The wheel side of a small robot's gearbox needs a cover that carries the output shaft and one end of a fixed gear pin. In mm from the output axis and the joint face, the shaft's 6.2 journal starts at a collar 5.85 up; the pin, 1.5 × 15.8, lies 11.25 ahead, starts 6.8 below the joint and carries a gear that ends 5.85 up; the lower half has pilots for 2.2 × 13 tapping screws 20 ahead at ±7.8 and 1.5 × 2.4 peg holes 6.5 ahead at ±9.5, and M3 bolts pass 13 behind at ±6.5. Decks 22.5 apart have 4.15 dowel holes 14 ahead, a 9 mm wheel hub begins 8.8 up and the tyre 12.5 up; teeth load the axles with up to 11 N, the wheel adds 1.2 N, and 6,000 are needed a year.

This cover is moulded in ABS, which is good enough as a bearing at 200 rpm and about 10 N, so no bush is needed. It is 8 deep, with a 1.6 outer wall.

The journal runs in a 6.3 bore. A low boss brings the bearing face to 5.95 and leaves the collar 0.1 end play.

The pin must not turn or creep, so it is pressed 3.05 deep into a hole 0.025 under its size. That depth doesn't fit in the wall. The boss therefore runs through it and stands 2 mm proud, ending 10 up, beside the hub and short of the tyre. A 1 mm floor closes it.

Two 1.4 pegs line up the halves before the screws go in. The screw heads sit 1.2 deep in the outer face. Half of each 4 mm deck dowel is moulded on, and the walls have 1° of draft for a two-part mould.

The part in CadQuery (millimetres):

```python
"""Outer case. The output axis is x = y = 0 and ahead is -x; the joint face lies at z = 8, so heights here are 8 more than those from the joint."""

import math
import cadquery as cq

DECK_GAP = 22.5  # the gearboxes fill it
M3_CLEAR = 3.4
PIN_DRAFT = 0.6
MODULE = 0.5
STAGES = [(9, 23, 0.4), (11, 34, 0.4), (14, 31, 0.25), (12, 33, 0.3)]  # pinion, wheel, profile shift
PIN_X = -MODULE * sum(STAGES[3][:2]) / 2
END_PLAY, RUN_PLAY = 0.1, 0.1  # the centres of a mesh move 0.17 at most: its contact ratio stays over 1, and its tips clear the roots
LEAD_IN = 0.3
THIRD_Z = (7.95, 10.45, 13.85)
OUTPUT_Z = (11, 13.6, 13.85)
PIN_D = 1.5
PIN_L = 15.8
PIN_Z = 1.2
PIN_PRESS = 0.025
PIN_BOSS_D = 4.1
PIN_FLOOR = 1
JOURNAL_D = 6.2
BOX_T, BOX_WALL, BOX_SIDE, BOX_DRAFT, BOX_CORNER, BOX_BLEND = 16, 1.6, 1.4, 1, 2.5, 0.8
DOWEL_X, DOWEL_D, DOWEL_L = -14, 4, 2  # a moulded dowel in each deck aims the axle
BOX_FRONT, BOX_REAR = -28.5, 17
BOX_SPLIT = BOX_T / 2
BOLT_X, BOLT_Y, BOLT_BOSS_D = 13, 6.5, 6
CASE_SCREW_X, CASE_SCREW_Y, CASE_BOSS_D, CASE_SEAT = -20, 7.8, 5.2, 1.2
PEG_X, PEG_Y, PEG_D, PEG_L, PEG_BOSS_D = -6.5, 9.5, 1.4, 2, 3.4
SIDES = (-1, 1)  # left, right


def pair(x, y):
    return [(x, s * y) for s in SIDES]


def level(z):
    return cq.Workplane("XY", origin=(0, 0, z))


def lead_in(d, size=LEAD_IN):
    """What a chamfer takes from the mouth of a hole that runs up from its place."""
    return cq.Workplane(obj=cq.Solid.makeCone(d / 2 + size, d / 2 - 0.1, size + 0.1))


def drafted(d, length):
    """A pin or cored hole that is d wide at its root and narrows along its length, away from its place."""
    end = d / 2 - length * math.tan(math.radians(PIN_DRAFT))
    return cq.Workplane(obj=cq.Solid.makeCone(d / 2, end, length))


def box_outline(inset=0.0):
    return (
        cq.Sketch()
        .rect(BOX_REAR - BOX_FRONT - 2 * inset, DECK_GAP - 2 * inset)
        .vertices()
        .fillet(BOX_CORNER - inset)
        .reset()
        .moved(cq.Location(cq.Vector((BOX_FRONT + BOX_REAR) / 2, 0, 0)))
    )


def box_room():
    """The room for the gears in the half above the split."""
    blank = level(BOX_SPLIT).placeSketch(box_outline(BOX_SIDE)).extrude(-1)
    for x, y, d in ((CASE_SCREW_X, CASE_SCREW_Y, CASE_BOSS_D), (PEG_X, PEG_Y, PEG_BOSS_D)):
        blank = blank.cut(level(BOX_SPLIT).pushPoints(pair(x, y + d)).slot2D(3 * d, d, 90).extrude(-1))
    for x, y in pair(BOLT_X + BOLT_BOSS_D, BOLT_Y + BOLT_BOSS_D):
        blank = blank.cut(
            level(BOX_SPLIT)
            .center(x, y)
            .rect(3 * BOLT_BOSS_D, 3 * BOLT_BOSS_D)
            .extrude(-1)
            .edges("|Z")
            .fillet(BOLT_BOSS_D / 2 - 0.8)
        )
    outline = blank.faces(">Z").wires().val()
    outline = outline.offset2D(-BOX_BLEND)[0]  # in and out again: rounds the corners between bosses and wall
    outline = outline.offset2D(BOX_BLEND)[0]
    return (
        level(BOX_SPLIT)
        .add(outline)
        .toPending()
        .extrude(BOX_SPLIT - BOX_WALL, taper=BOX_DRAFT)
        .faces(">Z")
        .edges()
        .fillet(BOX_BLEND / 2)
    )


def box_half():
    half = level(BOX_SPLIT).placeSketch(box_outline()).extrude(BOX_SPLIT, taper=BOX_DRAFT)
    r, end = DOWEL_D / 2, DECK_GAP / 2 + DOWEL_L
    dowels = (  # its half of both dowels
        level(BOX_SPLIT)
        .polyline(
            [
                (DOWEL_X, -end),
                (DOWEL_X + r - 0.5, -end),
                (DOWEL_X + r, -end + 0.5),
                (DOWEL_X + r, end - 0.5),
                (DOWEL_X + r - 0.5, end),
                (DOWEL_X, end),
            ]
        )
        .close()
        .revolve(180, (DOWEL_X, 0, 0), (DOWEL_X, -1, 0))
    )
    half = half.union(dowels).cut(box_room())
    for x, y in pair(BOLT_X, BOLT_Y):
        half = half.cut(drafted(M3_CLEAR, BOX_SPLIT).translate((x, y, BOX_SPLIT)))
    return half


floor, seat = BOX_T - BOX_WALL, PIN_Z + PIN_L - THIRD_Z[2] - END_PLAY
case = box_half()
case = case.union(level(floor).circle(JOURNAL_D / 2 + 1.5).extrude(-(floor - OUTPUT_Z[2] - END_PLAY)))
case = case.cut(drafted(JOURNAL_D + RUN_PLAY, BOX_T).translate((0, 0, OUTPUT_Z[2])))
case = case.cut(lead_in(JOURNAL_D + RUN_PLAY, LEAD_IN + END_PLAY).translate((0, 0, OUTPUT_Z[2])))

pin_place = (PIN_X, 0, THIRD_Z[2] + END_PLAY)  # the pin's boss runs through the wall
case = case.union(drafted(PIN_BOSS_D, seat + PIN_FLOOR).translate(pin_place))
case = case.cut(cq.Workplane("XY", origin=pin_place).circle((PIN_D - PIN_PRESS) / 2).extrude(seat))
case = case.cut(lead_in(PIN_D - PIN_PRESS).translate(pin_place))

for x, y in pair(CASE_SCREW_X, CASE_SCREW_Y):
    case = case.cut(level(BOX_T).center(x, y).circle(2.25).extrude(-CASE_SEAT))
    case = case.cut(drafted(2.55, BOX_SPLIT).translate((x, y, BOX_SPLIT)))

case = case.union(level(BOX_SPLIT).pushPoints(pair(PEG_X, PEG_Y)).circle(PEG_D / 2).extrude(-PEG_L))
case = case.edges("<Z").chamfer(0.3)

result = case
```
